This part wraps the left hip of a walking-assistance frame and carries the steel bar that drives the leg.

Datum: midway between the hip joints. Distances "round" run along the body from the middle of the back.

1. Follow the body, with an 8 mm foam liner between, which reaches past the upper edge. Over the liner: back 104 mm behind the datum, front 146 ahead, hip crest 187 mm out at height 50 and 167 at height 235.
2. Carry a flat bar 22 mm wide, its inner face 195 mm out, leaning 6 degrees forward from the hip joint. Three 18 mm sleeves sit 96, 129 and 162 mm up it. A backing block, 34 × 92 mm, joins the inside there; both together are 13 mm thick.
3. Take 32 N m from the bar at each stride, and 113 N m in a fault.
4. Accept 7.1 mm posts at 95 and 132 round, heights 154 and 182.
5. Accept 6 mm nuts at 166 round, height 168 (shoulder strap), and at 310 round, heights 141 and 169 (50 mm belt).
6. Edges must not dig in. Five a year.

The shape is doubly curved and only five are needed, so I vacuum-form 4 mm polypropylene over a routed body form and rout the outline. An injection mould would not pay back.

The form sets the inside, which is the face that must fit. It bulges for the hip crest. It flares outward below 122 mm, so the lower rim leans away from the body at its front and rear ends. Over the hip crest the bulge covers that flare and widens only 3 mm from height 115 down to 50, so the rim stands almost upright. The liner stops about 20 mm above it, so there the edge can dig in: the liner must reach past the lower edge as well. The shell flares above 206 mm too, but most of the upper rim lies at 202 to 212 mm and hardly leans: there the liner, which reaches past the edge, keeps it from digging in.

The bar needs a flat on a round hip. Facets fan out from that flat into the shell, with creases rounded on the form to 6 mm so that the hot sheet can follow them.

In a fault the bar's moment puts 113 / 0.066 = 1.7 kN on each end sleeve. Over 18 × 13 mm of shell and block that is 7.3 MPa. The sleeve holes are drilled after the block is welded in, so both line up.

At the front the shell narrows to a tongue 50 mm high, as wide as the belt. The other holes are 7.7 mm for the posts and 6.2 mm for the nuts.

The model, in CadQuery:

```python
"""Pelvic shell left.

It is built as a right shell, in the frame in which it is formed, and then mirrored.
The result's origin lies 103 mm behind the brief's datum, 76 mm to the left of it and at its height.
x runs along the shell's chord from front to rear, y up and z outward.
"""

import math
import cadquery as cq

HIP_HALF = 195  # mid-plane to the inner face of an upper bar
LEAN = 6  # the upper bars lean forward
WALL = 4  # plastic shells
WALL_OVER = 0.08  # a formed wall may come out this much thicker
BAND_BACK, BAND_FRONT, BAND_HALF = -104, 146, 165
BAND_REAR_R, BAND_FRONT_R = 105, 120
BAND_LOW, BAND_HIGH = 50, 235
SKIRT_Z, SKIRT_R = 122, 220  # the shell flares out below this height
LIP_Z, LIP_R = 206, 70  # and above this one
SHELL_S = (76, 326)  # its rear and front ends
SHELL_OUTLINE = [(-5, 202, 18), (65, 212, 18), (88, 228, 18), (108, 208, 18), (194, 208, 14), (194, 180, 10), (215, 180, 5), (215, 130, 5), (194, 130, 10), (204, 92, 18),
                 (167, 73, 18), (127, 78, 18), (98, 90, 18), (61, 109, 18), (36, 99, 18), (-5, 84, 18)]  # along its chord, height, radius; the belt hides the tongue in front
BULGE_Y = -105  # the room for the crest of the hip
BULGE_ROWS = [(BAND_LOW, 16, 96, 82), (115, 12, 79, 79), (175, 6, 63, 70), (BAND_HIGH, 0, 42, 62)]  # z, x of the centre, half length, half width
SEAT_Y, SEAT_W, SEAT_L, SEAT_EDGE_R = 129, 34, 92, 6  # the flat that carries the upper bar
SEAT_FOOT = [(-38, 206, -44), (-68, 96, -54), (-40, 50, -44), (46, 50, -44), (52, 110, -48), (40, 176, -48), (6, 206, -44)]  # its facets fan out to these corners, in the side frame
SEAT_FACETS = [(0, 2, 3, 1), (0, 6, 7, 2), (2, 7, 8), (2, 8, 3), (3, 8, 9), (3, 9, 10), (3, 10, 4, 1), (1, 4, 5), (1, 5, 0), (0, 5, 6),
               (5, 9, 8), (7, 6, 5), (8, 7, 5), (5, 4, 9), (4, 10, 9)]  # corners of each facet: 0 to 3 on the flat, the rest on the foot
SEAT_SCREWS = [SEAT_Y + 33 * k for k in (-1, 0, 1)]
SEAT_SLEEVE_D = 18
REAR_Z = 168
ADJUST_S = (95, 132)
ADJUST_PITCH = 28
STANDOFF_HOLE = 7.7
BELT_Z, BELT_S = 155, 310  # each half is wrapped round a steel bar, which two screws draw down on the shell's tongue
BELT_HOLES = (-14, 14)
SHOULDER_SCREW = (166, 168)
NUT_HOLE = 6.2
SEAT_Z = -WALL - WALL_OVER  # the inner face of the shell's flat
REAR_FLAT, FRONT_FLAT = BAND_HALF - BAND_REAR_R, BAND_HALF - BAND_FRONT_R
SIDE_FLAT = BAND_FRONT - BAND_BACK - BAND_REAR_R - BAND_FRONT_R
BAND_LEGS = [(REAR_FLAT, 0), (BAND_REAR_R * math.pi / 2, BAND_REAR_R), (SIDE_FLAT, 0), (BAND_FRONT_R * math.pi / 2, BAND_FRONT_R), (FRONT_FLAT, 0)]  # length, radius


def on_band(s, z):
    """The place that touches the band at (s, z); its z looks outward."""
    place = cq.Location(cq.Plane((BAND_BACK, 0, z), (0, -1, 0), (-1, 0, 0)))
    for length, radius in BAND_LEGS:
        run = min(s, length)
        if radius:
            turn = cq.Location((0, 0, 0), (0, 1, 0), math.degrees(run / radius))
            place = place * cq.Location((0, 0, -radius)) * turn * cq.Location((0, 0, radius))
        else:
            place = place * cq.Location((run, 0, 0))
        s -= run
    return place


def pierce(place, diameter):
    """A tool for a hole through a wall, square to it."""
    return cq.Solid.makeCylinder(diameter / 2, 4 * WALL, cq.Vector(0, 0, -1.5 * WALL)).moved(place)


SIDE = cq.Location((0, 0, 0), (0, 1, 0), LEAN) * cq.Location(cq.Plane.named("XZ", (0, -HIP_HALF, 0)))
SHELL_ENDS = [cq.Vector(*on_band(s, 0).toTuple()[0]) for s in SHELL_S]
SHELL_CHORD = SHELL_ENDS[1] - SHELL_ENDS[0]
SHELL_FRAME = cq.Location(cq.Plane(SHELL_ENDS[0], SHELL_CHORD, SHELL_CHORD.cross(cq.Vector(0, 0, 1))))  # the shell is formed along this z
CLAMP_HOLES = (-ADJUST_PITCH / 2, ADJUST_PITCH / 2)
ADJUST_SCREWS = [(s, REAR_Z + up) for s in ADJUST_S for up in CLAMP_HOLES]
BELT_SCREWS = [(BELT_S, BELT_Z + up) for up in BELT_HOLES]
SHELL_HOLES = [(SHELL_FRAME.inverse * place, d) for place, d in (
    *[(SIDE * cq.Location((0, y, SEAT_Z)), SEAT_SLEEVE_D) for y in SEAT_SCREWS],
    *[(on_band(*at), STANDOFF_HOLE) for at in ADJUST_SCREWS],
    *[(on_band(*at), NUT_HOLE) for at in (SHOULDER_SCREW, *BELT_SCREWS)])]


def seat_form(off):
    """The upper bar's flat, on facets that fan out into the shell with rounded creases; grown by off."""
    flat = [(x * SEAT_W / 2, SEAT_Y + y * SEAT_L / 2, SEAT_Z - SEAT_EDGE_R) for x in (-1, 1) for y in (-1, 1)]
    corners = [cq.Vector(*corner) for corner in (*flat, *SEAT_FOOT)]
    facets = [cq.Face.makeFromWires(cq.Wire.makePolygon([corners[i] for i in facet], close=True)) for facet in SEAT_FACETS]
    core = cq.Workplane(obj=cq.Solid.makeSolid(cq.Shell.makeShell(facets)))
    return core.union(core.shell(SEAT_EDGE_R + off))


def shell_form(off):
    """The right half of the pelvis with skirt, lip, bulge and the bar's seat, grown by off."""
    depth = BAND_REAR_R - 5 - off / 2
    low, high = BAND_LOW - 4 + off, BAND_HIGH + 4 - off
    skirt_r, lip_r = SKIRT_R - off, LIP_R - off
    skirt, lip = math.asin((SKIRT_Z - low) / skirt_r), math.asin((high - LIP_Z) / lip_r)

    waist = (
        cq.Workplane("XY")
        .moveTo(BAND_BACK, 0)
        .lineTo(BAND_BACK, -REAR_FLAT)
        .tangentArcPoint((BAND_BACK + BAND_REAR_R, -BAND_HALF), relative=False)
        .lineTo(BAND_FRONT - BAND_FRONT_R, -BAND_HALF)
        .tangentArcPoint((BAND_FRONT, -FRONT_FLAT), relative=False)
        .lineTo(BAND_FRONT, 0)
    )
    band = (
        cq.Workplane(cq.Plane((BAND_BACK, 0, 0), (-1, 0, 0), (0, 1, 0)))
        .moveTo(off, LIP_Z)
        .lineTo(off, SKIRT_Z)
        .threePointArc(
            (SKIRT_R - skirt_r * math.cos(skirt / 2), SKIRT_Z - skirt_r * math.sin(skirt / 2)),
            (SKIRT_R - skirt_r * math.cos(skirt), low),
        )
        .lineTo(-depth, low)
        .lineTo(-depth, high)
        .lineTo(LIP_R - lip_r * math.cos(lip), high)
        .threePointArc(
            (LIP_R - lip_r * math.cos(lip / 2), LIP_Z + lip_r * math.sin(lip / 2)),
            (off, LIP_Z),
        )
        .close()
        .sweep(waist)
    )
    bulge = cq.Solid.makeLoft([
        cq.Workplane("XY", origin=(x, BULGE_Y, z)).ellipse(b + off, a + off, rotation_angle=90).val()
        for z, x, a, b in BULGE_ROWS
    ])
    form = band.union(cq.Workplane(obj=bulge)).union(cq.Workplane(obj=seat_form(off).val().moved(SIDE)))
    return cq.Workplane(obj=form.val().moved(SHELL_FRAME.inverse))


def shell_outline():
    corners = [corner[:2] for corner in SHELL_OUTLINE]
    outline = cq.Sketch().polygon([*corners, corners[0]])
    for x, y, radius in SHELL_OUTLINE:
        outline = outline.vertices(cq.selectors.NearestToPointSelector((x, y, 0))).fillet(radius).reset()
    return outline


def make_pelvic_shell_right():
    shell = (
        cq.Workplane("XY")
        .placeSketch(shell_outline())
        .extrude(BAND_HALF)
        .intersect(shell_form(WALL))
        .cut(shell_form(0))
    )
    for place, diameter in SHELL_HOLES:
        shell = shell.cut(cq.Workplane(obj=pierce(place, diameter)))
    return shell


result = make_pelvic_shell_right().mirror("YZ")
```
